- What it does: outer half of the right foot of a shuffling toy robot. The two halves trap the foot's rollers and pawls.
- Datum: seam plane, on the floor under the ankle; y rearward, z up.
- Inner half: 2.3 mm screws come through it at (-43, 6.5) and (7, 8.5).
- Two rollers, 13 across and reaching 6.5 from the seam, at (-30, 6.5) and (19, 6.5). They alone touch the floor.
- Two pawls, as wide, at (-21.5, 12) and (27.5, 12). Each must lift 9° to pass a tooth but never fall over backward; its paddle's top corner is 5 forward and 2 above its axis.
- All four turn on steel pins, 2 x 20, centred on the seam.
- Leg's ankle pin at (0, 27): 5.2 across at the seam, widening outward at 0.6° a side. The leg's ribs stand 6.2 from the seam there. The leg swings 7.4° either way on this pin, and the open hem of its shin passes over the toe cap.
- Load: 70 N fore and aft at the ankle. Hard indoor floors. 100,000 a year.

Splitting the foot on the rollers' middle plane lets everything drop in from the side, so this half is one ABS shell with 1.6 mm walls and no slides.

Each steel pin ends in a 2.12 mm blind hole in a 4.4 mm boss. The bosses start 6.7 mm from the seam, which leaves 0.2 mm beside rollers and pawls and still holds 3.3 mm of pin. The sole lies 1.2 mm above the floor, with openings for the tyres. That suits hard floors; carpet would touch it.

A rib over each pawl stops the paddle at 14°, enough for the 9° that a tooth needs and far from tipping over.

The ankle tower is 6 mm wide here, 0.2 mm short of the leg's ribs. Its bore follows the pin's taper with 0.15 mm of play, so the fit is the same along its whole length. The screws bite into two bosses whose ends pass the seam by 1.2 mm and centre the other half. The framed side panel is styling; its floor is sunk 0.5 mm, which leaves 1.1 mm of wall there.

The part in CadQuery (millimetres):

```python
"""Right foot outer, drawn lying on its seam: X is the brief's y (rearward), Y is its z (up), and the shell reaches outward along -Z."""

import math
import cadquery as cq


def polar(radius, degrees, about=(0, 0)):
    return about[0] + radius * math.cos(math.radians(degrees)), about[1] + radius * math.sin(math.radians(degrees))


def lean(height, degrees):
    return height * math.tan(math.radians(degrees))


def oblong(u0, u1, v0, v1):
    return [(u0, v0), (u1, v0), (u1, v1), (u0, v1)]


WALL = 1.6
RECESS = 0.5  # of sunk panels
DRAFT = 1.5
CORE_DRAFT = 0.6  # bosses, ribs and wells
FACET_ANGLE = 17  # neighbouring facets of armour differ by this much at least
BELOW = -1  # bodies start this far under the seam
PLAY = 0.2  # on the diameter, in running fits
CLOSE = 0.15  # the same at the ankle
PILOT = 1.8
BOSS_D, SPIGOT = 4.4, 1.2  # the boss runs on past the seam and centres the other half
ANKLE = (0, 27)
ANKLE_D = 5
SOLE_Z = 1.2
TOE = ([(-50, 3), (-47.5, SOLE_Z), (-30, SOLE_Z), (-30, 16), (-45.5, 16)], [(-49, 3.3, 12.7), (-46.8, 1.8, 12.7), (-45, 15.3, 12), (-31, 15.3, 12), (-31, 1.8, 12.7)])
TOE_SIDE = ([(-48, 3), (-46, SOLE_Z), (-26, SOLE_Z), (-26, 14.6), (-43.5, 14.6)], [(-47, 3, 14), (-42, 2.2, 21.5), (-37.5, 13.8, 20.5), (-42.5, 14.2, 14), (-27, 14, 21), (-27, 2.2, 22)])
INSTEP = ([(-41, SOLE_Z), (3, SOLE_Z), (3, 5), (-13, 19.6), (-31, 19.6), (-37, 14)],
          [(-39, 2.2, 20), (-33.5, 2.2, 25.5), (-26.5, 18.5, 22.3), (-31, 18.5, 17), (-14, 18.5, 22), (-3, 2.2, 25.5)])
INSTEP_PANEL = [(-27, 5), (-9, 5), (-15.5, 15.3), (-24.5, 15.3)]
TOE_RIB = ([(-42, 8), (-42, 14.5), (-38, 19), (-31, 21.5), (-20, 22), (-20, 8)], [(-41, 14, 14), (-37.5, 18.3, 14), (-30.5, 21, 14), (-21, 21.4, 14), (-21, 9, 14), (-41, 9, 14)])
TOE_CAP = ([(-44.5, 8), (-44.5, 16), (-41.5, 20), (-36, 21.7), (-29, 22.3), (-21, 22.3), (-21, 8)],
           [(-43.8, 16, 8), (-41, 19.5, 8), (-35.8, 21.1, 8), (-29, 21.8, 8), (-22, 21.8, 8), (-22, 9, 8.6), (-43.8, 9, 8.6)])  # its top runs clear under the shin's hem
ANKLE_COLLAR = ([(-26, 14), (-26, 29), (-19, 29), (-19, 14)], [(-25.3, 15, 7), (-25.3, 28.6, 7), (-22, 28.5, 12), (-22, 15, 12), (-19.5, 28.5, 12), (-19.5, 15, 12)])
ANKLE_TOWER, TOWER_WIDE = [(-7.5, 10), (-7.5, 31), (-4, 34.6), (14, 34.6), (23.3, 31.5), (24, 10)], 6
ARCH = ([(-20, SOLE_Z), (36, SOLE_Z), (36, 10), (31, 17.5), (-20, 17.5)], [(-19, 2, 18.5), (35, 2, 18.5), (-19, 16.5, 15), (28, 16.5, 12), (34, 10, 15)])
HEEL = ([(26, SOLE_Z), (40, SOLE_Z), (41.5, 3), (38.5, 10.5), (30, 11.5)], [(29, 2.2, 24.5), (38, 2.2, 25), (36.5, 8, 22), (33, 8, 22), (32, 11, 15), (37.5, 10, 15)])
WELT, WELT_WIDE = oblong(-8, 32, SOLE_Z, 3.4), 24
FOOT_SCREWS = [(-43, 6.5), (7, 8.5)]
TYRE_D = 13
TYRE_WIDE = 5
ROLLERS_Y = (-30, 19)
RATCHET_WIDE = 3
PAWL_AT = (8.5, 5.5)
PAWL_WEIGHT, PAWL_LIFT = oblong(-5, 0, 0.7, 2), 14  # a paddle over the tyres, and the angle at which it meets a rib of the foot
AXLE_D, AXLE_L = 2, 20  # ISO 2338 pins


def shrunk(outline, by):
    """The outline with every side moved inward."""
    corners = [complex(*p) for p in outline]
    way = math.copysign(1, sum((a.conjugate() * b).imag for a, b in zip(corners, corners[1:] + corners[:1])))
    moved = []
    for before, here, after in zip(corners[-1:] + corners[:-1], corners, corners[1:] + corners[:1]):
        n, m = (1j * way * side / abs(side) for side in (here - before, after - here))
        point = here + by * (n + m) / (1 + (n.conjugate() * m).real)
        moved.append((point.real, point.imag))
    return moved


def pad(outline, top, base=BELOW, draft=DRAFT, wall=0):
    """A drafted extrusion of a polygon."""
    top, start = top - wall, max(base, 0)
    low, high = ([cq.Vector(*p, z) for p in shrunk(outline, wall + lean(z - start, draft))] for z in (base, top))
    sides = [(low[k - 1], low[k], high[k], high[k - 1]) for k in range(len(outline))]
    faces = [cq.Face.makeFromWires(cq.Wire.makePolygon(corners, close=True)) for corners in (low, *sides, high)]
    return cq.Solid.makeSolid(cq.Shell.makeShell(faces))


def post(at, d, start, end, draft):
    """A round post or hole along Z, d across at its start; with draft it narrows toward its end."""
    base = cq.Plane(origin=(*at, start), xDir=(0.8, 0.6, 0), normal=(0, 0, end - start))
    length = abs(end - start)
    return cq.Solid.makeCone(d / 2, d / 2 - lean(length, draft), length).moved(base.location)


def hull_faces(points):
    """The area, a middle point and the outward normal of every face of the points' convex hull."""
    points = [cq.Vector(*p) for p in points]
    found = {}
    for i, a in enumerate(points):
        for j, b in enumerate(points[:i]):
            for c in points[:j]:
                normal = (b - a).cross(c - a)
                if normal.Length < 1e-6:
                    continue
                normal = normal.normalized()
                level = normal.dot(a)
                heights = [normal.dot(p) - level for p in points]
                if min(heights) > -1e-6:
                    normal = normal * -1
                elif max(heights) > 1e-6:
                    continue
                found[tuple(k for k, h in enumerate(heights) if abs(h) < 1e-6)] = normal
    faces = []
    for flat, normal in found.items():
        middle = sum((points[k] for k in flat), cq.Vector(0, 0, 0)) * (1 / len(flat))
        arms = [points[k] - middle for k in flat]
        x_dir = arms[0]
        y_dir = normal.cross(x_dir)
        arms.sort(key=lambda arm: math.atan2(arm.dot(y_dir), arm.dot(x_dir)))
        area = sum(p.cross(q).dot(normal) for p, q in zip(arms, arms[1:] + arms[:1])) / 2
        faces.append((area, middle, normal))
    return faces


def facets(outline, crown, wall=0, edge=0):
    """A convex block of armour: its outline on the seam, drafted up to the corner points of its crown."""
    points = [(u, v, z) for u, v, *_ in (*outline, *crown) for z in (-3, 0)] + list(crown)
    us, vs, zs = zip(*points)
    bottom = BELOW - 2 * edge
    block = cq.Workplane(origin=(min(us) - 4, min(vs) - 4, bottom)).box(
        max(us) - min(us) + 8, max(vs) - min(vs) + 8, max(zs) + 4 - bottom, centered=False
    )
    roofs = []
    for area, point, normal in sorted(hull_faces(points), key=lambda face: face[0], reverse=True):
        if abs(normal.z) < lean(1, DRAFT):
            point, normal = cq.Vector(point.x, point.y, 0), cq.Vector(normal.x, normal.y, lean(1, DRAFT)).normalized()
        elif normal.z < 0 or any(other > area + 0.01 and math.degrees(normal.getAngle(way)) < FACET_ANGLE for other, way in roofs):
            continue
        else:
            roofs.append((area, normal))
        plane = cq.Plane(origin=(point - normal * (wall + edge)).toTuple(), normal=normal.toTuple())
        block = block.cut(cq.Workplane(plane).rect(300, 300).extrude(200))
    solid = block.solids().val()
    if edge:
        rounded = max(solid.shell([], edge).Shells(), key=lambda shell: shell.Area())
        solid = cq.Solid.makeSolid(rounded)
    return solid


def raised(proud, outline, base=BELOW):
    """A panel: what an outline takes out of a body that stands proud of the shell."""
    return proud.intersect(pad(outline, 60, base, 1))


def sunk(shallow, outline, base=0.5):
    """A recess: what lies within an outline over a body that stays under the shell's face."""
    return pad(outline, 60, base, -1).cut(shallow)


def screw_bosses(places, height=45):
    """Bosses that hang from the wall of the half which the screws bite into."""
    return [post(at, BOSS_D, 0, height, -CORE_DRAFT) for at in places]


def tie(at, angle, wide=BOSS_D - 1, base=0):
    """Joins a boss fully to the wall that lies this way, so that the mould needs no fin of steel."""
    return pad(oblong(0, 9, -wide / 2, wide / 2), 50, base, -CORE_DRAFT).moved(cq.Location((*at, 0), (0, 0, 1), angle))


def screw_spigots(places):
    return [post(at, BOSS_D, 0, -SPIGOT, DRAFT).cut(post(at, PILOT + 0.06, BELOW - 1, 1, CORE_DRAFT)) for at in places]


def pilots(places, depths):
    return [post(at, PILOT + 0.06, BELOW - 1, depth, CORE_DRAFT) for at, depth in zip(places, depths)]


def half_shell(skin, room, pegs=()):
    """A moulded half: its outer body less the room inside, cut off at the seam, with the pegs that pass the seam."""
    shell = skin.cut(room).intersect(cq.Workplane("XY").box(200, 200, 100, centered=(True, True, False)))
    for peg in pegs:
        shell = shell.union(peg)
    return shell


def foot_body(wall):
    return (
        cq.Workplane("XY")
        .add([facets(*block, wall, 0 if wall else 0.7) for block in (TOE, INSTEP)] + [facets(*block, wall) for block in (TOE_SIDE, ARCH, HEEL)])
        .combine()
        .add([facets(*block, wall, 0 if wall else 1.2) for block in (TOE_RIB, TOE_CAP)] + [facets(*ANKLE_COLLAR, wall), pad(ANKLE_TOWER, TOWER_WIDE, wall=wall)])
        .combine()
    )


def roller_axles():
    return [(y, TYRE_D / 2) for y in ROLLERS_Y]


def pawl_axles():
    return [(y + PAWL_AT[0], z + PAWL_AT[1]) for y, z in roller_axles()]


def ankle_bore():
    """Each half of it follows the taper of the leg's post."""
    d = ANKLE_D + CLOSE + 2 * lean(TOWER_WIDE + 3.5, CORE_DRAFT)
    return post(ANKLE, d, -0.5, TOWER_WIDE + 0.5, -CORE_DRAFT)


def pawl_stop(at):
    """The rib that a pawl's paddle meets, well before the pawl could fall over backward."""
    u, v = PAWL_WEIGHT[-1]
    y, z = polar(math.hypot(u, v), math.degrees(math.atan2(v, u)) - PAWL_LIFT, at)
    return pad(oblong(y - 0.6, y + 1, z, z + 3.2), 30, 0, -CORE_DRAFT)


def foot_skin():
    return (
        foot_body(0)
        .union(pad(WELT, WELT_WIDE))
        .union(raised(facets(*INSTEP, -0.5), shrunk(INSTEP_PANEL, -1.3), 18))  # the panel's frame
        .cut(sunk(facets(*INSTEP, RECESS), INSTEP_PANEL, 18))
        .cut(ankle_bore())
    )


def foot_room():
    seat = TYRE_WIDE + RATCHET_WIDE / 2 + PLAY
    axles = roller_axles() + pawl_axles()
    room = foot_body(WALL)
    supports = [post(ANKLE, ANKLE_D + 4, 0, 10, -CORE_DRAFT), *map(pawl_stop, pawl_axles())]
    supports += [post(at, BOSS_D, seat, 30, -CORE_DRAFT) for at in axles]
    supports += [tie(at, -90, 2.4, seat + 0.5) for at in roller_axles()] + [tie(pawl_axles()[1], 60, base=seat + 0.5)]
    for support in supports:
        room = room.cut(support)
    for y in ROLLERS_Y:
        room = room.union(pad(oblong(y - TYRE_D / 2 - 0.3, y + TYRE_D / 2 + 0.3, 0.5, 6), seat + 0.3))  # the tyres stand through the sole
    for at in axles:
        room = room.union(post(at, AXLE_D + 0.12, seat - 1, AXLE_L / 2 + 0.2, CORE_DRAFT))
    for boss in [*screw_bosses(FOOT_SCREWS), tie(FOOT_SCREWS[0], -90, 2.4)]:
        room = room.cut(boss)
    for pilot in pilots(FOOT_SCREWS, (13, 13)):
        room = room.union(pilot)
    return room


def make_left_foot_outer():
    return half_shell(foot_skin(), foot_room(), screw_spigots(FOOT_SCREWS))


result = make_left_foot_outer().mirror("XY")
```
